Cold condensate lies in a steel drain pan inside a cabinet cooler, and moisture from the cabinet's air must not condense under the pan and drip where there is no drain. The pan's floor is 426 mm wide and 51 mm from front to back, with up to 2 mm taken by the bend along each long edge. From the pan's middle and front face, two welded drain pipes of 10 mm leave the floor at x 0 and 160, 13.4 back, run straight down for 12 mm and then turn towards the back, where other foam begins 6 mm below the floor; 3,000 pans a year need one lining each.

Insulation keeps cabinet air off the cold metal. The lining is closed-cell foam, since open cells would let the moist air through to the pan and soak up what condenses there. At 5 mm thick it stays 1 mm above the foam below.

It covers the flat of the floor, 426 x 47 mm, and stops where the bends begin, so that its adhesive face has flat metal everywhere.

The pipes are welded in before the lining goes on, and they turn towards the back. Closed holes would have to be threaded over both bent pipes at once. Slots 12 mm wide, open at the front edge, would let the strip slide in, but each would leave 12 x 6.4 mm of the cold floor bare in front of its pipe, where moisture can condense and drip. Instead, each pipe has a 10 mm hole, centred 11.4 mm behind the strip's front edge, with a plain slit from the hole to that edge. The strip slides in from the back, just below the floor: the soft foam parts to let the pipes in and closes behind them, and the strip is then pressed up. The model below draws each slit 0.1 mm wide, only so that it shows; the knife takes no foam out. Die-cutting makes the outline, both holes and their slits in one stroke.

The part in FreeCAD (millimetres):

```python
"""Pan lining. x runs from the pan's middle; the pan's front face lies at y 4.6, and the underside of its floor at z 0."""

import FreeCAD as App
import Part
from FreeCAD import Vector
from math import radians, tan

SHEET = 1.0
RIB_DEPTH = 0.8
COIL_SEAL = 4
LINING = 5
FOAM_SQUEEZE = 0.3
WALL_Y = 99
KNEE_Z = 440
SLOPE_ANGLE = 11
EVAPORATOR_LIP = SHEET + COIL_SEAL * (1 - FOAM_SQUEEZE)
PAN_FRONT = EVAPORATOR_LIP + RIB_DEPTH
PAN_X = 213
PAN_FLOOR = 217
DRAIN_X = 160
DRAIN_Y = 18
OVERFLOW_X = 0
OUTLET_X = (DRAIN_X, OVERFLOW_X)
SPIGOT = 10
SLIT = 0.1  # drawn this wide only to show; the knife takes no foam out


def wall_y(z):
    return WALL_Y - (KNEE_Z - z) * tan(radians(SLOPE_ANGLE))


def between(x0, x1, y0, y1):
    return Part.makeBox(x1 - x0, y1 - y0, LINING, Vector(x0, y0, -LINING))


lining = between(-PAN_X, PAN_X, PAN_FRONT + 2 * SHEET, wall_y(PAN_FLOOR) - 2 * SHEET)
for x in OUTLET_X:
    lining = lining.cut(Part.makeCylinder(SPIGOT / 2, LINING, Vector(x, DRAIN_Y, -LINING)))
    lining = lining.cut(between(x - SLIT / 2, x + SLIT / 2, PAN_FRONT, DRAIN_Y))  # the pipe's way in

result = lining
Part.show(result)
```
